On each of a toy's three gear axles, the gears must be kept from wandering along the bar. This part sits on either side of the gear stack and does that.

- Axle: hexagon, 4.4 mm across flats, with a round groove 1.0 mm wide and 0.4 mm deep below the flats. The groove's centre is 0.6 mm beyond the end of the gear stack.
- The part bears on the end of the gear stack, a flat face at least 7.2 mm across.
- For the first 3 mm beside that face, the next axle's gear passes 4.2 mm from this axle's centre.
- The spur gears give no steady thrust; only handling pushes it.
- A child slides it on and off with the fingers, many times, without tools.
- Yearly need: 1.2 million.

With almost no thrust to hold, a light click is enough. The sleeve slides on the hexagon with 0.15 mm of play until a bead drops into the groove.

The bead sits on a tongue 2.3 mm wide, freed by two slits. Its crest reaches 0.35 mm below the axle's flat, and both flanks slope at 45 degrees. The tongue is on average 2 mm wide and 1.3 mm thick, so with acetal's 2700 MPa it takes about 2700 x 2 x 1.3³ x 0.35 / (4 x 5.3³) = 7 N to lift it. With friction of 0.2 on the flanks, the push that frees it is 1.5 times that, some 10 N, which a child's fingers can still give. Lifting the tongue strains it by about 1.5 x 1.4 x 0.35 / 5.3² = 2.6%. Acetal takes that repeatedly, while ABS would be near yield.

The round skirt is 7.3 mm across at most, so it stays more than 0.5 mm clear of the passing teeth. The hexagonal flange for the fingers, 7.9 mm across flats, is at the far end, 5.9 mm from the gear, where nothing passes.

It is injection moulded with the bore along the pull. The tongue's edges lean 3 degrees, so that the steel which forms the slits closes on a slope and doesn't scrape.

The model, in CadQuery:

```python
"""Sleeve. It slides on the axle until its bead clicks into a groove, and a finger's push of some 10 N frees it; the spur gears put no thrust on it. It is drawn standing on its flange, so the end that bears on the gears is at the top, at z = 7.4."""

import math
import cadquery as cq

DRAFT, DEEP_DRAFT = 1.0, 0.6
SHUT_OFF = 3.0  # the lean of a hook's or tongue's edges, where steel shuts on steel
EDGE_R = 0.4
SLIT = 0.9
HEX = 4.4
HEX_PLAY = 0.15
SLEEVE_D, SLEEVE_LENGTH, SLEEVE_FLANGE = 7.2, 7.4, 1.5
GROOVE_WIDTH = 1.0
TONGUE_WIDTH, BEAD_SETBACK, BEAD_DEPTH = 2.3, 0.6, 0.35  # a sleeve's tongue, and the bead on it that clicks into a groove


def tapered(width, root, end):
    """The face of a hook or tongue, on the xz plane: it narrows from its root at one height to its end at another."""
    tip = width / 2 - abs(end - root) * math.tan(math.radians(SHUT_OFF))
    return cq.Workplane("XZ").polyline([(-width / 2, root), (width / 2, root), (tip, end), (-tip, end)]).close()


def hexagon(flats):
    return cq.Workplane("XY").polygon(6, flats / math.cos(math.radians(30)))


middle, wall, crest = SLEEVE_LENGTH - BEAD_SETBACK, HEX / 2 + 0.1, HEX / 2 - BEAD_DEPTH
sleeve = (
    hexagon(7.9)
    .extrude(SLEEVE_FLANGE)
    .faces(">Z")
    .workplane()
    .circle(SLEEVE_D / 2 + 0.05)
    .extrude(SLEEVE_LENGTH - SLEEVE_FLANGE, taper=DRAFT)
    .faces(">Z")
    .edges()
    .fillet(EDGE_R)
    .cut(hexagon(HEX + HEX_PLAY).extrude(SLEEVE_LENGTH))
)

# Bead, whose 45 degree flanks wedge between the groove's edges
foot, top = GROOVE_WIDTH / 2 + wall - HEX / 2, GROOVE_WIDTH / 2 - BEAD_DEPTH
bead = (
    cq.Workplane("YZ")
    .polyline([(wall, middle - foot), (crest, middle - top), (crest, middle + top), (wall, middle + foot)])
    .close()
    .extrude(TONGUE_WIDTH / 2, both=True)
)

# Two slits in the skirt free its tapered tongue
slits = (
    cq.Workplane("XY", origin=(0, 0, SLEEVE_FLANGE))
    .moveTo(0, (1 + SLEEVE_D) / 2)
    .rect(TONGUE_WIDTH + 2 * SLIT, SLEEVE_D - 1)
    .extrude(SLEEVE_LENGTH, taper=-DEEP_DRAFT)
    .cut(tapered(TONGUE_WIDTH, SLEEVE_FLANGE, 2 * SLEEVE_LENGTH).extrude(2 * SLEEVE_D, both=True))
)

result = sleeve.union(bead).cut(slits)
```
